- Stiffens the front end of a cart's thin plastic roof and props it on the cabinet.
- Datum: the cabinet's flat top, and the cart's centre plane.
- Roof, outside: 186 high in the middle, falling on a 3,400 radius to 167 at 364 out, then 129 at 397, then almost upright to 6 at 400. The corners at 364 and 397 are rounded to 14. The wall is 4.2 thick ABS.
- Door beams lie on the cabinet from 312 to 392 out on both sides, up to 11 high.
- Leads cross its line on both sides of the middle, from 45 to 270 out and up to 65 high. They are in place before the roof is lowered with this piece in it.
- Two fans at the roof's rear end send 45 litres of air a second over the cabinet, past this piece and down the cart's front, where it cools the electronics.
- Load: someone leans on the roof with 300 N.
- 50 a year.

The leads lie there first, so the rib can't have closed holes. It has two arches open at the bottom, each 260 mm wide and 114 mm high with 25 mm corners, and the roof comes straight down over the harness. The height over the leads is for the air: the arches open 58,700 mm² in all, so 45 litres a second pass at 0.8 m/s.

The outer edge follows the roof's inside with 0.1 mm for adhesive. ABS bonds to the ABS roof and grows with it, so I cut the rib flat from 12 mm plate; the thickness gives the glue its width.

Three feet stand on the cabinet: a 40 mm one in the middle and one at each arch's outer side, ending at 300 mm. Beyond them the lower edge rises to 14 mm, which clears the door beams by 3 mm.

Above an arch at least 56 mm of plate is left. With 300 N in mid-span, 300 x 260 / 4 / 6,272 gives 3 MPa.

CAD program (CadQuery, mm):

```python
"""Roof rib. Its x runs across the cart from the centre plane, y is the height above the floor, with the cabinet's top at 1666, and z is the thickness, from its middle.
Its cable ways are open below, so that the roof comes down over the harness. With fans = True the program draws the rib of the roof's rear end, which carries two fans."""

from math import cos, radians, sin, tan
import cadquery as cq

CAB_TOP = 1666
HEADER_SHIM = (40, 38, 3)
HEADER = (80, 8)
SHELL = 4.2  # the wall that forming leaves
ROOF_Z, ROOF_Y, CREASE, EAVE, ROOF_R, CROWN_R, CROWN = 1672, 400, (397, 1795), (364, 1833), 14, 3400, 5.9
RIB_T = 12
BAY_FAN, BAY_FAN_AT, BAY_FAN_PITCH, RIB_NOTCH = (120, 25), [(-170, 1752), (170, 1752)], 105, (-95, -40, 1724)


def roof_section(d):
    """The roof's outline, d further in, with its creases and eaves still sharp."""
    foot = ROOF_Z - 35
    lean = (ROOF_Y - CREASE[0]) / (CREASE[1] - ROOF_Z)
    foot_x = ROOF_Y + 35 * lean
    slope = radians(CROWN)
    crown_centre = EAVE[1] + EAVE[0] * tan(slope) - CROWN_R / cos(slope)
    crown_x, crown_y = CROWN_R * sin(slope), crown_centre + CROWN_R * cos(slope)
    return (
        cq.Workplane("XY")
        .moveTo(foot_x, foot)
        .lineTo(*CREASE)
        .lineTo(*EAVE)
        .lineTo(crown_x, crown_y)
        .threePointArc((0, crown_centre + CROWN_R), (-crown_x, crown_y))
        .lineTo(-EAVE[0], EAVE[1])
        .lineTo(-CREASE[0], CREASE[1])
        .lineTo(-foot_x, foot)
        .close()
        .offset2D(-d)
    )


BAY_FAN_EARS = [(s * BAY_FAN_PITCH / 2, s * BAY_FAN_PITCH / 2) for s in (-1, 1)]
PILOT = 3.2
fans = False

clear = CAB_TOP + HEADER_SHIM[2] + HEADER[1] + 3
gap = SHELL + 0.1

# the creases and eaves are the upright edges outside x = 355, above the foot
rib = (
    roof_section(gap)
    .extrude(RIB_T / 2, both=True)
    .edges("|Z")
    .filter(lambda e: abs(e.Center().x) > 355 and e.Center().y > ROOF_Z)
    .fillet(ROOF_R - gap)
)
rib = rib.cut(cq.Workplane("XY").center(0, clear / 2).rect(1000, clear).extrude(RIB_T, both=True))
rib = rib.union(
    cq.Workplane("XY")
    .center(0, (CAB_TOP + clear) / 2)
    .rect(600, clear - CAB_TOP)
    .extrude(RIB_T / 2, both=True)
)

if fans:
    left, right, top = RIB_NOTCH
    notch = (
        cq.Workplane("XY")
        .center((left + right) / 2, top / 2)
        .rect(right - left, top)
        .extrude(RIB_T, both=True)
        .edges("|Z and >Y")
        .fillet(8)
    )
    bores = cq.Workplane("XY").pushPoints(BAY_FAN_AT).circle((BAY_FAN[0] - 6) / 2).extrude(RIB_T, both=True)
    ears = [(x + dx, y + dy) for x, y in BAY_FAN_AT for dx, dy in BAY_FAN_EARS]
    pilots = cq.Workplane("XY").pushPoints(ears).circle(PILOT / 2).extrude(RIB_T, both=True)
    rib = rib.cut(notch).cut(bores).cut(pilots)
else:
    cable_ways = (
        cq.Workplane("XY")
        .pushPoints([(x, CAB_TOP) for x in (-150, 150)])
        .rect(260, 2 * 114)
        .extrude(RIB_T, both=True)
        .edges("|Z")
        .fillet(25)
    )
    rib = rib.cut(cable_ways)

result = rib
```
